A robot's wrist swings in a fork, and its left side needs a pivot that also carries a drive shaft through its middle. All positions run outward from the wrist centre along the pivot axis. The wrist has a 40 mm H7 bore from 25 to 30 mm, with four M3 threads on a 31 mm circle in its floor. The fork holds a 40 × 52 × 7 mm bearing from 34 to 41 mm. The drive shaft turns at 6000 rpm in two 8 × 16 × 5 mm bearings with contact seals, whose outer faces lie at 25 and 41.5 mm, and its 37.4 mm pulley starts at 42 mm. Radial load reaches 0.8 kN. Grease must stay in the wrist, and weight matters; 400 a year.

Everything here is concentric, so this is a turned part, in C45 because the 40 mm bearing's inner ring is pressed onto it. The end that enters the wrist is 39.97 mm. It slides into the bore and lets the bearing start freely before the journal grips at 40.006 mm. A 43.5 mm lip stops the ring at 41 mm. In the wrist, 800 N over 40 × 5 mm is only 4 MPa.

Inside are two 16 mm seats, and between them a rib bored to 13.5 mm. The second seat is cut with the part held on its journal, to keep the shaft true.

Four M3 screws go in from outside. Their heads are sunk 3.5 mm because the pulley runs right over them, and a 39 mm recess in the end face clears the pulley itself. Four blind 8 mm holes between the screws save weight. They stop 2.5 mm short of the inner face, which is sealed with liquid gasket, so no grease escapes through them.

The part in CadQuery (millimetres):

```python
"""Wrist trunnion. The wrist's left pin, which carries the J6 cross shaft; liquid gasket seals its face; z = 0 is the wrist centre."""

import cadquery as cq

FIT = 0.03
SEAT_PLAY = 0.01  # an outer ring slides in H7
LEAD = 0.5
CLEARANCE = {2.5: 2.9, 3: 3.4, 4: 4.5, 5: 5.5, 6: 6.6}
COUNTERBORE = {3: 6, 4: 8, 5: 10, 6: 11}
WRIST_SEAT = 31
WRIST_FLOOR = 37
MOTOR_100_SHOULDER = 4.5
B688_OD, B688_WIDTH = 16, 5
B6808_BORE, B6808_GRIP = 40, 0.006
WRIST_PULLEY = WRIST_FLOOR + MOTOR_100_SHOULDER
TRUNNION_SEAT, TRUNNION_PCD, TRUNNION_LIP, TRUNNION_GRIP = 25, 31, 41, 13

top = TRUNNION_LIP + 1.5
chamfer = LEAD - 0.1
pilot = (B6808_BORE - FIT) / 2
journal = (B6808_BORE + B6808_GRIP) / 2
lip = (B6808_BORE + 3.5) / 2
seat = (B688_OD + SEAT_PLAY) / 2
rib = (B688_OD - 2.5) / 2
recess = 39 / 2
rib_start, rib_end = TRUNNION_SEAT + B688_WIDTH, WRIST_PULLEY - B688_WIDTH

outer = [
    (pilot - chamfer, TRUNNION_SEAT),
    (pilot, TRUNNION_SEAT + chamfer),
    (pilot, WRIST_SEAT),
    (journal, WRIST_SEAT + 2),
    (journal, TRUNNION_LIP),
    (lip - chamfer, TRUNNION_LIP),
    (lip, TRUNNION_LIP + chamfer),
    (lip, top - chamfer),
    (lip - chamfer, top),
]
# A bore with a bearing seat at each end and a rib between.
inner = [
    (seat + chamfer, TRUNNION_SEAT),
    (seat, TRUNNION_SEAT + chamfer),
    (seat, rib_start),
    (rib + chamfer, rib_start),
    (rib, rib_start + chamfer),
    (rib, rib_end - chamfer),
    (rib + chamfer, rib_end),
    (seat, rib_end),
    (seat, WRIST_PULLEY - chamfer),
    (seat + chamfer, WRIST_PULLEY),
    (recess, WRIST_PULLEY),
    (recess, top - chamfer),
    (recess + chamfer, top),
]

trunnion = (
    cq.Workplane("XZ")
    .polyline(outer + inner[::-1])
    .close()
    .revolve(360, (0, 0, 0), (0, 1, 0))
    .copyWorkplane(cq.Workplane("XY", origin=(0, 0, WRIST_PULLEY)))
    .polarArray(TRUNNION_PCD / 2, 45, 360, 4)
    .cboreHole(CLEARANCE[3], COUNTERBORE[3], WRIST_PULLEY - TRUNNION_SEAT - TRUNNION_GRIP)
    .polarArray((TRUNNION_PCD - 3) / 2, 0, 360, 4)
    .hole(8, TRUNNION_GRIP + 1)  # to lighten it
)

result = trunnion
```
